A pallet robot's fork carriage rolls in and out between two walls. Design the track on each wall; two per robot, 400 a year.

Datum: floor under the robot's middle, x forward, y outward.

- Wall face: y 378. The welded wall is not straight, so 2 mm of packing, nominal, must fit behind the track.
- Rollers: 52.5 mm diameter, y 348 to 365, axis at z 100.5, two per side and 150 mm apart. Their centres cover x −663 to 622. Each presses up or down with at most 4.3 kN, and a small end roller guides sideways at y 368.
- Carriage side: y 342, moving. From z 139 up, its ears reach out over the track to y 375.
- A bulkhead stands at x 632, with windows that the front rollers run into, and the frame ends at x −693. An end stop sits above z 142.
- On one side, 12 mm switches look through the track at x −655 and 612, 19 mm off the roller axis.

Dry indoor use, with grease and dust.

The rollers push both up and down, so the track is a channel that encloses them: 70 x 28 mm, 8 mm thick, in C45. No standard channel has this section, so it is milled from 80 x 30 mm flat bar, sawn to 1309 mm and drilled. The 54 mm between flanges gives the rollers 1.5 mm of play.

C45 is chosen for the contact. On the roller's 14 mm flat width, 0.418 √(4300 x 206,000 / (14 x 26.25)) = 650 MPa.

The roller's middle is 11.4 mm from the web. Spreading its load at 45°, the flange sees 4300 x 11.4 / (22.8 x 8² / 6) = 200 MPa. At the bulkhead only 10 mm of channel lies past the last roller position, which makes it 215 MPa there.

Eight pairs of M6 screws, 174 mm apart, pull it onto the packing. They sit 15 mm above and below the middle with sunk heads, so nothing stands in the rollers' way. Two 13 mm holes let the switches through. The flange edges end at y 348, 6 mm from the carriage's side, and the track's top at z 135.5 lies 3.5 mm under its ears.

The model, in build123d:

```python
"""Reach rail. A channel along x, its back on y = 0 and its flanges toward -y.

x is the robot's own; y = 0 lies at the robot's y 376, and z = 0 is the rollers' axis, 100.5 above the floor.
"""

import math
from build123d import *

Y = Vector(0, 1, 0)
BOTH, ADD, CUT = (-1, 1), Mode.ADD, Mode.SUBTRACT
BULKHEAD_X = 632
RAIL_X = (-677, BULKHEAD_X)
RAIL_H = 70
RAIL_W = 28
RAIL_T = 8
RAIL_SCREW_DZ = 15
RAIL_SEATS = [-632 + 174 * k for k in range(8)]
RAIL_SCREWS = [(x, s * RAIL_SCREW_DZ) for x in RAIL_SEATS for s in BOTH]
REACH = 1135
ROLLER_X = (472, 622)
REACH_SENSORS, REACH_SENSOR_DZ = (ROLLER_X[0] - REACH + 8, ROLLER_X[1] - 10), 19  # they see a roller from the side, with the forks run out and home
CLEAR = {3: 3.4, 4: 4.5, 5: 5.5, 6: 6.6, 8: 9}
SUNK_HEAD = 2.24


def across(x=0):
    """A crosswise plane: y and z. It extrudes toward +x."""
    return Plane.YZ.offset(x)


def rounded_face(points):
    """A face through (x, y) or (x, y, corner radius)."""
    if sum(a[0] * b[1] - a[1] * b[0] for a, b in zip(points, [*points[1:], points[0]])) < 0:
        points = points[::-1]
    corners, edges = [], []
    for k, point in enumerate(points):
        a, p, b = (Vector(*q[:2]) for q in (points[k - 1], point, points[(k + 1) % len(points)]))
        r, u, v = point[2] if len(point) > 2 else 0, (a - p).normalized(), (b - p).normalized()
        half = math.radians(u.get_angle(v)) / 2
        corners.append((p + u * (r / math.tan(half)), p + (u + v).normalized() * (r / math.sin(half) - r), p + v * (r / math.tan(half))) if r else (p,))
    for corner, following in zip(corners, [*corners[1:], corners[0]]):
        if len(corner) == 3:
            edges.append(Edge.make_three_point_arc(*corner))
        if (corner[-1] - following[0]).length > 1e-6:
            edges.append(Edge.make_line(corner[-1], following[0]))
    return Face(Wire(edges))


def outline(*points, mode=ADD):
    add(rounded_face(list(points)), mode=mode)


def field(u0, u1, v0, v1, r=0, mode=ADD):
    outline((u0, v0, r), (u1, v0, r), (u1, v1, r), (u0, v1, r), mode=mode)


def rod(d, starts, way, length, mode=ADD):
    with Locations(*(Location(Plane(p, z_dir=way)) for p in starts)):
        Cylinder(d / 2, length, align=(Align.CENTER, Align.CENTER, Align.MIN), mode=mode)


def drill(d, starts, way, depth):
    rod(d, starts, way, depth, CUT)


def countersunk(d, starts, way, depth):
    with Locations(*(Location(Plane(p, z_dir=-way)) for p in starts)):
        CounterSinkHole(CLEAR[d] / 2, SUNK_HEAD * d / 2, depth, 90)


with BuildPart() as rail:
    with BuildSketch(across(RAIL_X[0])):
        field(-RAIL_W, 0, -RAIL_H / 2, RAIL_H / 2)
        field(-RAIL_W, -RAIL_T, RAIL_T - RAIL_H / 2, RAIL_H / 2 - RAIL_T, mode=CUT)
    extrude(amount=RAIL_X[1] - RAIL_X[0])
    countersunk(6, [(x, -RAIL_T, dz) for x, dz in RAIL_SCREWS], Y, RAIL_T)
    drill(13, [(x, -RAIL_T, REACH_SENSOR_DZ) for x in REACH_SENSORS], Y, RAIL_T)

result = rail.part
```
